- Turns a micrometer's horizontal push into a vertical lift at half the travel, to set the height of a coating die.
- Datum: the axis of a fixed 4 mm pivot pin, an unhardened steel dowel.
- The micrometer's flat 5 mm spindle pushes along a line 18 mm below the pivot. In mid-position its tip is 3 mm in front of the pivot's vertical plane. It moves ±2.5 mm.
- A tappet with a flat 6 mm foot stands 9 mm behind the pivot. In mid-position the foot is 3 mm above the pivot's height.
- Pocket: 8.2 mm wide, from 8 mm in front to 16 mm behind, from 26 mm below to 9 mm above the pivot.
- Load at the tappet: up to 55 N with friction, always downward.
- The ratio must stay constant over the whole range, and the contacts must not wear.
- 120 a year.

A constant ratio settles the shape. I make a right-angled crank with arms of 18 and 9 mm, each ending in a round nose of 3 mm radius centred on the arm's end. Turned by an angle a, the noses move 18 sin a and 9 sin a against flat faces, so the ratio is exactly 2 : 1 everywhere. ±2.5 mm at the spindle needs about 8° of swing.

The contacts are lines. With 55 N over 6 mm on a 3 mm radius the pressure is about 335 MPa, which is low, but the nose slides a little at each setting. So I use O1 tool steel, milled soft and hardened to 58 HRC.

It is 8 mm thick, ground on both sides for the 8.2 mm pocket. The bore is honed to 4.05 mm; the load always pushes one way, so that play stays taken up.

The pin misses the need for no wear: the hard bore turns on soft steel at each setting, and as the pin wears the die sinks. It must become a hardened dowel of the same size, ISO 8734, which fits the same holes; the lever stays as it is.

The model, in build123d:

```python
"""Trim lever."""

import math
from build123d import *

RIGHT = (1, 0, 0)
BACK = (0, 1, 0)
UP = (0, 0, 1)
LEVER_LONG = 18
LEVER_SHORT = 9
LEVER_T = 8
NOSE_R = 3
LEVER_HUB = 4
LEVER_NECK = 2
LEVER_WEB = (3.5, 1.7)
PIVOT_D = 4
PIVOT_PLAY = 0.05
CUT = Mode.SUBTRACT
STANDING = (Align.CENTER, Align.CENTER, Align.MIN)


def facing(point, way=UP, x_dir=None):
    """The place at point whose z runs along way."""
    return Plane(origin=point, z_dir=way, x_dir=x_dir or (BACK if abs(way[0]) > 0.001 and abs(way[1]) < 0.001 else RIGHT if abs(way[0]) < 0.001 else UP)).location


def rounds(points, way, d, length, mode=Mode.ADD):
    with Locations(*[facing(p, way) for p in points]):
        Cylinder(d / 2, length, align=STANDING, mode=mode)


def drill(points, way, d, depth):
    rounds(points, way, d, depth, CUT)


def outline(corners):
    """A face from corners (u, v) or (u, v, radius)."""
    points, ends = [Vector(c[0], c[1]) for c in corners], []
    for k, (corner, p) in enumerate(zip(corners, points)):
        a, b = (points[k - 1] - p).normalized(), (points[(k + 1) % len(points)] - p).normalized()
        r, half = corner[2] if len(corner) > 2 else 0, math.radians(a.get_angle(b)) / 2
        ends.append((p + a * (r / math.tan(half)), p + (a + b).normalized() * (r / math.sin(half) - r), p + b * (r / math.tan(half))) if r else (p,))
    edges = [Edge.make_three_point_arc(*e) for e in ends if len(e) == 3]
    edges += [Edge.make_line(a[-1], b[0]) for a, b in zip(ends, ends[1:] + ends[:1]) if (a[-1] - b[0]).length > 1e-6]
    return Face(Wire(edges))


hub, neck, (web, web_r) = LEVER_HUB, LEVER_NECK, LEVER_WEB
with BuildPart() as lever:
    with BuildSketch(Plane.YZ) as side:
        add(outline([(-hub, hub, hub), (-neck, -LEVER_LONG), (neck, -LEVER_LONG), (web, -NOSE_R, web_r), (LEVER_SHORT, -NOSE_R), (LEVER_SHORT, neck / 2), (neck, hub, hub)]))
        with Locations((0, -LEVER_LONG), (LEVER_SHORT, 0)):
            Circle(NOSE_R)
        necks = [v for v in side.vertices() if v.Y < NOSE_R - LEVER_LONG and abs(v.X) < NOSE_R - 0.1 or LEVER_SHORT - NOSE_R < v.X < LEVER_SHORT and v.Y > 0]
        fillet(necks, neck)
    extrude(amount=LEVER_T / 2, both=True)
    drill([(-LEVER_T / 2, 0, 0)], RIGHT, PIVOT_D + PIVOT_PLAY, LEVER_T)

result = lever.part
```
